Datum: the cold station's face and axis, in a cryopump at 10 to 20 K.

- Job: carry a charcoal array on the station, lead 2 W into it with under 0.5 K of drop, and shade charcoal that reaches 60.1 mm radius.
- Station: 47.6 mm indium gasket; four #6-32 screws in a square on a 33 mm circle, tightened from above.
- Six panels, 60 degrees apart, bear on the disc from below, 11 mm above the station face. Inside 40 mm radius their edges lie 4 mm lower and reach in to 30.7 mm.
- Two pegs a panel, 2 x 0.8 mm, at 56.9 mm radius and 26.5 degrees either side of its direction.
- Heat arrives at about 49 mm radius.
- Loads: 24 N of weight and frost; 20 N on the rim by hand.
- Shield bore 185 mm; keep 20 mm clear.
- 600 a year.

The panels bear 11 mm above the station, so the disc needs a sunken centre. I draw it from the same sheet, because a separate hub would put a joint in the heat path. Oxygen-free copper at about 1,000 W/m K and 0.8 mm thick drops roughly 0.37 K between the panels and the seat.

The dish wall slopes at 60 degrees. Where the panels reach in to 30.7 mm, its outside is at 29.5 mm; a 45 degree wall would be at 32.3 mm and foul them. The floor is 50 mm across before its corner radius, which leaves 48.2 mm flat for the gasket.

Three draws form the dish and the last strikes the seat flat. The holes are pierced afterwards so that they stay round. Eight 3.8 mm holes give two squares, so the screws line up at eight headings. At 130 mm across, the disc overhangs the charcoal by 4.9 mm and leaves 27.5 mm to the shield.

CAD program (CadQuery, mm):

```python
"""Top disc, the way up it is mounted. Z = 0 is the rim's upper face, 11.8 mm above the cold station's face."""

import math
import cadquery as cq

SHEET = 0.8
DISC_D = 130
PANELS = 6
PEG_HOLE_D = 2.4
FLOOR_D = 50
DISH_DEPTH = 11
DISH_SLOPE = 60
FLOOR_R = 1.6
MOUTH_R = 5
BOLT_CIRCLE = 33  # for the 8-inch pump's station, which has four screws on a square
BOLT_HOLE_D = 3.8  # clearance for the pump's #6-32 UNC screws
BOLTS = 4
BOLT_SETS = (60, 120)  # two squares, either of which fits, start at these angles
FOLD_ANGLE = 90
FOLD_R = 13
FOLD_AT = 44.5  # from the array's axis to the centre of the fold
PEG_AT = 22.5
LEG_ANGLE = math.radians(FOLD_ANGLE / 2)
PEG_X = PEG_AT * math.sin(LEG_ANGLE) - (FOLD_R + SHEET / 2) * math.cos(LEG_ANGLE)
PEG_Y = PEG_AT * math.cos(LEG_ANGLE) + (FOLD_R + SHEET / 2) * math.sin(LEG_ANGLE)
PEG_CIRCLE_R = math.hypot(FOLD_AT + PEG_X, PEG_Y)
PEG_ANGLE = math.degrees(math.atan2(PEG_Y, FOLD_AT + PEG_X))


def dish_line(under=0):
    """The points of the top disc's upper face, or the face that lies so far under it, from the axis to the rim."""
    slope = math.radians(DISH_SLOPE)
    floor = FLOOR_D / 2 + under * math.tan(slope / 2)
    mouth = floor + DISH_DEPTH / math.tan(slope)
    low = -DISH_DEPTH - under
    # from each corner to the ends of its arc
    a = (FLOOR_R + under) * math.tan(slope / 2)
    b = (MOUTH_R - under) * math.tan(slope / 2)
    return [
        (0, low),
        (floor - a, low),
        (floor + a * math.cos(slope), low + a * math.sin(slope)),
        (mouth - b * math.cos(slope), -under - b * math.sin(slope)),
        (mouth + b, -under),
        (DISC_D / 2, -under),
    ]


upper, lower = dish_line(), dish_line(SHEET)
disc = (
    cq.Workplane("XZ")
    .moveTo(*upper[0])
    .lineTo(*upper[1])
    .tangentArcPoint(upper[2], relative=False)
    .lineTo(*upper[3])
    .tangentArcPoint(upper[4], relative=False)
    .lineTo(*upper[5])
    .lineTo(*lower[5])
    .lineTo(*lower[4])
    .tangentArcPoint(lower[3], relative=False)
    .lineTo(*lower[2])
    .tangentArcPoint(lower[1], relative=False)
    .lineTo(*lower[0])
    .close()
    .revolve(360, (0, 0, 0), (0, 1, 0))
    .copyWorkplane(cq.Workplane("XY"))
)
for start in BOLT_SETS:
    disc = disc.polarArray(BOLT_CIRCLE / 2, start, 360, BOLTS).hole(BOLT_HOLE_D)
for side in (-1, 1):
    disc = disc.polarArray(PEG_CIRCLE_R, side * PEG_ANGLE, 360, PANELS).hole(PEG_HOLE_D)

result = disc
```
